- Job: one side of the low, square pedestal under a slewing robot column. It joins the deck that carries the slew bearing to the foot plate.
- Datum: slew axis, and the foot plate's top face.
- The deck is 610 mm square and its underside lies 55 mm above the foot plate.
- The pedestal's outer faces lie 310 mm from the axis, where a stop post or other fittings stand against them.
- The walls of the other sides, of the same section, close the square.
- Loads: 4 kN m of tilt from the arm, and 35 kN sideways when the slew runs into its end stop.
- Indoors, dusty.
- 80 a year.

The wall has to fill a 55 mm gap and pass sideways load into the floor, so a plain strip of S235 does it, laser-cut and welded all round.

It is 608 mm long, not 620. Each wall covers the end of the next, so sides of one length close a 620 mm square without mitres.

Strength doesn't set the thickness. Two walls share 35 kN over 2 x 608 x 12 mm, which is 2.4 MPa. The deck's edge does: it lies 305 mm from the axis and the wall's face at 310. A 12 mm plate therefore puts 7 mm under the deck and leaves a 5 mm ledge outside for the weld bead. A 6 mm plate would catch the deck by only 1 mm.

The top and end edges of the outer face are broken by 0.5 mm, for hands and for paint.

The model, in CadQuery:

```python
"""Pedestal wall, drawn lying on its inner face: x runs along it, y up from the foot plate's top, and z outward.

The slew axis lies at x = -6, z = -298.
"""

import cadquery as cq

edge_break = 0.5  # at 45 degrees, on the cut edges that a hand or a lead meets; pieces up to 300 long are tumbled instead
pedestal = 620
wall_t = 12
wall_h = 55

result = (
    cq.Workplane("XY")
    .box(pedestal - wall_t, wall_h, wall_t, centered=(True, False, False))
    .faces(">Z")
    .edges("not <Y")
    .chamfer(edge_break)
)
```
